Design the front cover of a press unit's gear case; 400 a year. Datum: joint face z = 0, forward positive; ram axis x = 0, y = 0.

- Case joint: x −137 to 59, 94 high. M6 screws arrive from behind at (51, ±37) and (−58, ±37); the case has M6 threads at (−127, ±37). Its 6 mm dowels, at (48, 0) and (−113, −37), stand 8 proud, 7.5 of it past the 0.5 mm gasket that seals the joint.
- Gears: tip diameters 62 at x = 0, 38 at −46, 66 at −94. All end before z = 24.
- From z = 24: bearing 65 x 7 at x = 0 and 47 x 12 at x = −94, each with a 2.5 mm spring washer in front. About 1 kN each.
- Idler pin, 12 mm, at x = −46, ends at z = 35.5; 1.9 kN.
- Ram bush: 40 mm body, 18 long, behind it a 46 x 2 flange seated at z = 36.
- Press frame: 65 mm pilot bore, M10 bolts at (±34, ±34), which pass through the cover into threads in the case and take the 25 kN press force.

Grease inside, oil mist outside.

The bores and gear room suit a casting, and 400 a year suits a sand pattern, so I use A356 with 1° draft on the outside and machine both faces. The gear room and the bearing and bush bores have straight walls, so they are cast undersize, with draft, and machined to size.

The gear room is 24 deep: circles of 70, 48 and 70 mm clear the tips by at least 2 mm. It leaves 6.5 mm to the 11 mm bolt holes and at least 8 mm to the outside at the joint.

The bearing bores are 9.5 and 14.5 deep, bearing plus washer. The smaller one is blind and leaves 11.5 mm of metal, so it needs no seal. At 50 mm thickness plus a 4 mm pilot, the 40 mm bore gives the bush its full 18 mm.

One dowel gets a round hole. The other gets a 6.02 x 8 slot pointing at the first, so scatter in their spacing cannot jam the cover. The idler seat is 12.05, a slip fit; 1,900 / (12 × 11.5) = 14 MPa is easy for the aluminium.

The part in CadQuery (millimetres):

```python
"""Gear cover."""

import math
import cadquery as cq

MOTOR_X = -94
DRAFT = 1
LEAD_IN = 0.5
EDGE_BREAK = 0.4  # on cut edges that a hand meets
PITCH = {3: 0.5, 4: 0.7, 5: 0.8, 6: 1, 8: 1.25, 10: 1.5}
CLEARANCE_HOLE = {3: 3.4, 4: 4.5, 5: 5.5, 6: 6.6, 8: 9, 10: 11}
COUNTERBORE = {4: 8, 5: 10, 6: 11, 8: 14}
TAP_RUN_OUT = 3  # pitches drilled beyond a thread
DOWEL_SLOT = (0.02, 2)  # the second dowel of a pair stands in a slot that points at the first: so much wider and longer than the dowel
GEAR_MODULE = 2
IDLER_TEETH = 17
OUTPUT_TEETH = 29
IDLER_X = -GEAR_MODULE * (IDLER_TEETH + OUTPUT_TEETH) / 2
IDLER_PIN = (12, 50)
IDLER_PIN_HOLE = 15
IDLER_SEAT = IDLER_PIN[0] + 0.05  # in the cover, which the dowels locate; under load the pin bears there too
CASE_NEAR, CASE_FAR, CASE_HEIGHT, CASE_CORNER, CASE_EDGE = -137, 59, 94, 10, 1.5
COVER_DEPTH = 50
CASE_SCREWS = [(51, 37), (51, -37), (-58, 37), (-58, -37)]
COVER_SCREWS = [(-127, 37), (-127, -37)]
CASE_DOWELS, CASE_DOWEL = [(48, 0), (-113, -37)], (6, 16)
SCREW_SINK = 7
COVER_THREAD = 14
DOWEL_HOLE = 9
GEAR_ROOM_D, IDLER_ROOM_D, GEAR_ROOM_DEPTH, GEAR_ROOM_BLEND = 70, 48, 24, 8
MOUNT_PILOT, MOUNT_PILOT_HEIGHT = 65, 4  # machine face: pilot 65 h7
MOUNT_SQUARE = 68
COVER_RAM_BORE = [(65, 9.5), (48, 2.5), (40, 18)]  # from the floor of the gear room
COVER_INPUT_BORE = (47, 14.5)
COVER_HOLE, COVER_HOLE_PLACE = (2, 3), (26.5, 22)  # in the top face: diameter and depth; x and z

BOTTOM = cq.Workplane("XY")
GEAR_ROOM_FLOOR = cq.Workplane("XY", origin=(0, 0, GEAR_ROOM_DEPTH))
FRONT = cq.Workplane("XY", origin=(0, 0, COVER_DEPTH))


def bore(x, points):
    """A bore about z at x, from the corners (diameter, z) of its half section."""
    return (
        cq.Workplane("XZ", origin=(x, 0, 0))
        .polyline([(d / 2, z) for d, z in points])
        .close()
        .revolve(360, (0, 0, 0), (0, 1, 0))
    )


def dowel_slot(dowels, d, depth):
    """The slot for the second of two dowels; it takes up the scatter of their distance, and its flanks stop the turn about the first."""
    (x0, y0), (x1, y1) = dowels
    angle = math.degrees(math.atan2(y1 - y0, x1 - x0))
    return (
        cq.Workplane("XY")
        .pushPoints([(x1, y1)])
        .slot2D(d + DOWEL_SLOT[1], d + DOWEL_SLOT[0], angle)
        .extrude(depth)
    )


case_outline = cq.Sketch().rect(CASE_FAR - CASE_NEAR, CASE_HEIGHT).vertices().fillet(CASE_CORNER)

pilot = (
    cq.Workplane("XY", origin=(0, 0, COVER_DEPTH))
    .circle(MOUNT_PILOT / 2)
    .extrude(MOUNT_PILOT_HEIGHT)
    .faces(">Z")
    .edges()
    .chamfer(LEAD_IN)
)

gear_room = (
    cq.Workplane("XY")
    .pushPoints([(0, 0), (MOTOR_X, 0)])
    .circle(GEAR_ROOM_D / 2)
    .extrude(GEAR_ROOM_DEPTH)
    .union(cq.Workplane("XY").center(IDLER_X, 0).circle(IDLER_ROOM_D / 2).extrude(GEAR_ROOM_DEPTH))
    .edges("|Z")
    .filter(lambda e: abs(e.Center().y) > 1)
    .fillet(GEAR_ROOM_BLEND)
)

(d1, l1), (d2, l2), (d3, l3) = COVER_RAM_BORE
z0 = GEAR_ROOM_DEPTH
z1 = z0 + l1
z2 = z1 + l2
z3 = z2 + l3
ram_bore = bore(0, [
    (0, z0),
    (d1 + 2 * LEAD_IN, z0),
    (d1, z0 + LEAD_IN),
    (d1, z1),
    (d2, z1),
    (d2, z2),
    (d3 + 2 * LEAD_IN, z2),
    (d3, z2 + LEAD_IN),
    (d3, z3 - LEAD_IN),
    (d3 + 2 * LEAD_IN, z3),
    (0, z3),
])

input_d, input_depth = COVER_INPUT_BORE
input_bore = bore(MOTOR_X, [
    (0, z0),
    (input_d + 2 * LEAD_IN, z0),
    (input_d, z0 + LEAD_IN),
    (input_d, z0 + input_depth),
    (0, z0 + input_depth),
])

cover = (
    cq.Workplane("XY", origin=((CASE_NEAR + CASE_FAR) / 2, 0, 0))
    .placeSketch(case_outline)
    .extrude(COVER_DEPTH, taper=DRAFT)
    .faces(">Z")
    .edges()
    .chamfer(CASE_EDGE)
    .union(pilot)
    .cut(gear_room)
    .cut(ram_bore)
    .cut(input_bore)
)

# idler pin
cover = (
    cover.copyWorkplane(GEAR_ROOM_FLOOR)
    .pushPoints([(IDLER_X, 0)])
    .circle(IDLER_SEAT / 2)
    .cutBlind(IDLER_PIN_HOLE)
)

# threads for the case screws
cover = (
    cover.copyWorkplane(BOTTOM)
    .pushPoints(CASE_SCREWS)
    .circle(6 / 2)
    .cutBlind(COVER_THREAD)
    .copyWorkplane(BOTTOM)
    .pushPoints(CASE_SCREWS)
    .circle((6 - PITCH[6]) / 2)
    .cutBlind(COVER_THREAD + TAP_RUN_OUT * PITCH[6])
)

# dowels
slot_x, slot_y = CASE_DOWELS[1]
slot_reach = CASE_DOWEL[0]
cover = (
    cover.cut(dowel_slot(CASE_DOWELS, CASE_DOWEL[0], DOWEL_HOLE))
    .edges(
        cq.selectors.BoxSelector(
            (slot_x - slot_reach, slot_y - slot_reach, -0.1),
            (slot_x + slot_reach, slot_y + slot_reach, 0.1),
            boundingbox=True,
        )
    )
    .chamfer(LEAD_IN)
    .copyWorkplane(BOTTOM)
    .pushPoints(CASE_DOWELS[:1])
    .circle(CASE_DOWEL[0] / 2)
    .cutBlind(DOWEL_HOLE)
)

# counterbored holes for the cover screws
cover = (
    cover.copyWorkplane(FRONT)
    .pushPoints(COVER_SCREWS)
    .cskHole(COUNTERBORE[6], COUNTERBORE[6] + 2 * EDGE_BREAK, 90, depth=SCREW_SINK)
    .copyWorkplane(FRONT)
    .pushPoints(COVER_SCREWS)
    .hole(CLEARANCE_HOLE[6], depth=COVER_DEPTH)
)

# mounting holes
cover = (
    cover.copyWorkplane(FRONT)
    .rarray(MOUNT_SQUARE, MOUNT_SQUARE, 2, 2)
    .cskHole(CLEARANCE_HOLE[10], CLEARANCE_HOLE[10] + 2 * EDGE_BREAK, 90, depth=COVER_DEPTH)
)

# hole in the top face
cover = (
    cover.copyWorkplane(
        cq.Workplane("XZ", origin=(COVER_HOLE_PLACE[0], CASE_HEIGHT / 2, COVER_HOLE_PLACE[1]))
    )
    .pushPoints([(0, 0)])
    .circle(COVER_HOLE[0] / 2)
    .cutBlind(COVER_HOLE[1])
)

result = cover
```
